Over each of a delivery robot's four lift screws stands a tower that guides the lifting tube. A folded steel sheet forms its top and one leg; design the other leg, under the top's free edge. One design must suit all four places.

Heights are from the floor plate, distances from the screw's axis. The top's underside is at 132 mm and reaches 66 mm outboard. The chassis web is 39 mm inboard. The tray's side wall is 99 mm outboard, with a 6 mm inside bend at its foot. Equipment shelves join the leg's outer face at 42 to 52 mm or 71 to 77 mm, out to the side wall.

A rocking beam, 20 mm wide, passes through 55 mm outboard and rises to 59.6 mm. Cables along the web need 24 x 38 mm, centred 101.5 mm up. If the deck hits its upper stop, the tower is pulled up with 875 N. 480 a year.

All neighbours are steel and all joints lie in one plane, so this is a flat 3 mm S235 plate, laser cut, welded in and powder coated.

The plate runs from the web to the side wall and up to the top sheet. Its lower outer corner is cut off by 7 mm to clear the 6 mm bend. It keeps its full width to 81 mm, above the higher shelf, then slopes in to the top sheet's 66 mm.

An arch 30 mm wide and 63 mm high lets the beam through with 5 mm a side and 3.4 mm above its highest point. That is tight, but a higher arch would weaken the strip that joins the two feet. The cable way is a notch open to the web, 26 mm wide and 41 mm high, so the web closes its fourth side.

The feet beside the arch are 79 and 29 mm wide. The wide one stands in line with the pull and even alone would see only 875 / (79 × 3) = 3.7 MPa. The narrow one could not hold alone: 22 mm wide at its cut-off corner and 81 mm off that line, it would bend with 875 × 81 / (3 × 22² / 6) = 293 MPa, above S235's yield of 235 MPa. It need not: even without the wide foot's weld, the web would hold the plate. Their joint below the cable way is 81 mm high and 39 mm off the pull's line, and would bend with only 875 × 39 / (3 × 81² / 6) = 10 MPa.

The model, in build123d:

```python
"""Tower cheek. The screw's axis is at x = y = 0, with y outboard; z is from the ground, 58 mm below the floor plate's top."""

from build123d import *

PLATE_T = 3
FLOOR_Z = 55
TRAY_W = 484
WEB_Y = 98
FLOOR_TOP = FLOOR_Z + PLATE_T
WEB_OUT = WEB_Y + PLATE_T
REAR_SHELF_Z = 135
TOWER_W, TOWER_TOP, TOWER_OUT = 88, 193, 66
WAY_D = 26
WAY_Z = (139, 180)
BEAM_Y = 195
BEAM_WAY = 30
BEAM_WAY_Z = 121
LIFT_Y = 140
CUT = Mode.SUBTRACT


def block(x, y, z, r=0, plane=Plane.XY, mode=Mode.ADD):
    """A box between three pairs of limits in a plane's frame, its upright edges rounded by r."""
    with BuildSketch(plane.offset(min(z))) as outline:
        with Locations((sum(x) / 2, sum(y) / 2)):
            if r:
                RectangleRounded(abs(x[1] - x[0]), abs(y[1] - y[0]), r)
            else:
                Rectangle(abs(x[1] - x[0]), abs(y[1] - y[0]))
    extrude(outline.sketch, abs(z[1] - z[0]), dir=plane.z_dir, mode=mode)


def prism(points, z, plane=Plane.XY, mode=Mode.ADD):
    with BuildSketch(plane.offset(min(z))) as outline:
        Polygon(*points, align=None)
    extrude(outline.sketch, abs(z[1] - z[0]), dir=plane.z_dir, mode=mode)


def about(middle, size):
    return middle - size / 2, middle + size / 2


def tower_leg(x):
    """A leg from the web out to the tray's side, with ways for the cables and for a swing arm's beam."""
    inner, outer, top = WEB_OUT - LIFT_Y, TRAY_W / 2 - PLATE_T - LIFT_Y, TOWER_TOP - 2 * PLATE_T
    prism([(inner, FLOOR_TOP), (outer - 7, FLOOR_TOP), (outer, FLOOR_TOP + 7), (outer, REAR_SHELF_Z + 4), (TOWER_OUT, REAR_SHELF_Z + 24), (TOWER_OUT, top),
           (inner, top)], x, Plane.YZ)
    block((inner - 10, inner + WAY_D), WAY_Z, x, 6, Plane.YZ, CUT)
    block(about(BEAM_Y - LIFT_Y, BEAM_WAY), (0, BEAM_WAY_Z), x, 4, Plane.YZ, CUT)


x = (TOWER_W / 2 - PLATE_T, TOWER_W / 2)
with BuildPart() as cheek:
    tower_leg(x)
    block(x, (WEB_OUT - LIFT_Y, TOWER_OUT), (TOWER_TOP - 2 * PLATE_T, TOWER_TOP - PLATE_T))

result = cheek.part
```
